- Two of these hang a metal detector's circuit board under a rover's wooden deck, coil facing the floor.
- The deck's underside and the board's upper face are parallel, 38 mm apart.
- Datum: the coil's centre on the board, x forward. The board has a window reaching 9 mm each way from there.
- Free board for a post: x = 9 to 25 in front, where components begin, and x = -9 to -24 behind, where the board ends. Across, the board is 52 mm wide.
- The coil's tracks run directly under both places, so no metal is allowed.
- The board weighs 15 g and may be knocked by things lying on the floor.
- Dry use; 80 posts a year.

Metal screws or pillars here would sit right over the coil and upset it, so the post is solid PVC, glued at both ends.

Its length is the gap itself, 38 mm. At 14 mm along x it stands beside the window and stays 2 mm clear of the components in front and 1 mm inside the board's rear edge. Across, it measures 17 mm. That gives 14 × 17 = 238 mm² of glue at each end, for a board that weighs 0.15 N, so the size is set by steadiness against knocks and not by weight.

A plain block needs only a saw cut from a 14 x 17 mm strip. The cut must be square, or the coil hangs tilted.

The model, in OpenSCAD:

```openscad
// Detector post. The origin is the middle of its lower end, which stands on the board 16 mm ahead of the coil's centre or 16 mm behind it.

$fn = 96;

DECK_T = 4;
DECK_Z = 62;  // top face
PCB_T = 1.6;
STRIP_L = 14;
STRIP_W = 17;
DETECTOR_Z = 18.4;
DETECTOR_POST_H = DECK_Z - DECK_T - DETECTOR_Z - PCB_T;

translate([-STRIP_L / 2, -STRIP_W / 2, 0])
    cube([STRIP_L, STRIP_W, DETECTOR_POST_H]);
```
